- Outboard side plate of a crawler's track frame; 60 a year.
- Datum: the front idler's axle, y rearward, z up.
- The idler's sliding block, 70 long and 30 high, recoils from y 0 to y 70 and must come out forwards.
- Four track rollers bolt on with M16 at y 260, 555, 850 and 1,145, z -112.
- A cross plate is welded to the inner face at y 540 to 555. A cover is welded along the top edge at z 72.
- The track tensioner's grease nipple, at y 495, z 0, is reached from outside with a grease gun.
- The belt's inner faces run at z 172 and -172.
- The rear sprocket reaches forward to y 1,213 and must pull off sideways.
- Loads: 8.3 kN from the rollers, possibly all on one; 11 kN rearward from the cross plate.
- Mud, water and stones.

This is a flat plate with no machined fits, so it is laser-cut from 10 mm S355 and painted after welding. If one roller takes all 8.3 kN, its M16 bolt presses on the hole with 8,300 / (16 × 10) = 52 MPa.

The idler's slot is 31 mm high, open at the nose and closed at y 110. That gives the 30 mm block 1 mm of play and about 72 mm of recoil before it meets the corner radii, and lets the idler out forwards.

The lower edge lies at z -138. It leaves about 17 mm of steel under the roller holes and 34 mm to the belt. The plate ends at y 1,190, 23 mm short of the sprocket, so the sprocket comes off without dismantling the frame. A 60 mm hole at y 495 admits the grease gun. Corners are rounded to 5 mm.

CAD program (CadQuery, mm):

```python
"""Outer track plate."""

import cadquery as cq

CLEAR = {3: 3.4, 4: 4.5, 5: 5.5, 6: 6.6, 8: 9, 10: 11, 12: 13.5, 16: 17.5}
TRACK_R = 172
GIRDER_T = 10
GIRDER_TOP = 72
GIRDER_LOW = -138
GIRDER_END = 1190
GIRDER_NOSE = -40
SLOT_H = 31
SLOT_END = 110
GREASE_Y = 495
GREASE_D = 60
ROLLER_D, ROLLER_YS = 120, (260, 555, 850, 1145)
ROLLER_DZ = ROLLER_D / 2 - TRACK_R


def girder_side(tail, thickness):
    """A side plate of a track frame, with the idler's slot and the rollers' holes."""
    points = [(GIRDER_NOSE, SLOT_H / 2), (SLOT_END, SLOT_H / 2), (SLOT_END, -SLOT_H / 2), (GIRDER_NOSE, -SLOT_H / 2), (GIRDER_NOSE, -GIRDER_TOP),
              (SLOT_END, GIRDER_LOW), *tail, (GIRDER_NOSE, GIRDER_TOP)]
    return (
        cq.Workplane("YZ")
        .polyline(points)
        .close()
        .extrude(thickness)
        .edges("|X")
        .fillet(5)
        .pushPoints([(y, ROLLER_DZ) for y in ROLLER_YS])
        .circle(CLEAR[16] / 2)
        .cutThruAll()
    )


result = (
    girder_side([(GIRDER_END, GIRDER_LOW), (GIRDER_END, GIRDER_TOP)], GIRDER_T)
    .pushPoints([(GREASE_Y, 0)])
    .circle(GREASE_D / 2)
    .cutThruAll()  # for the grease gun that tensions the track
)
```
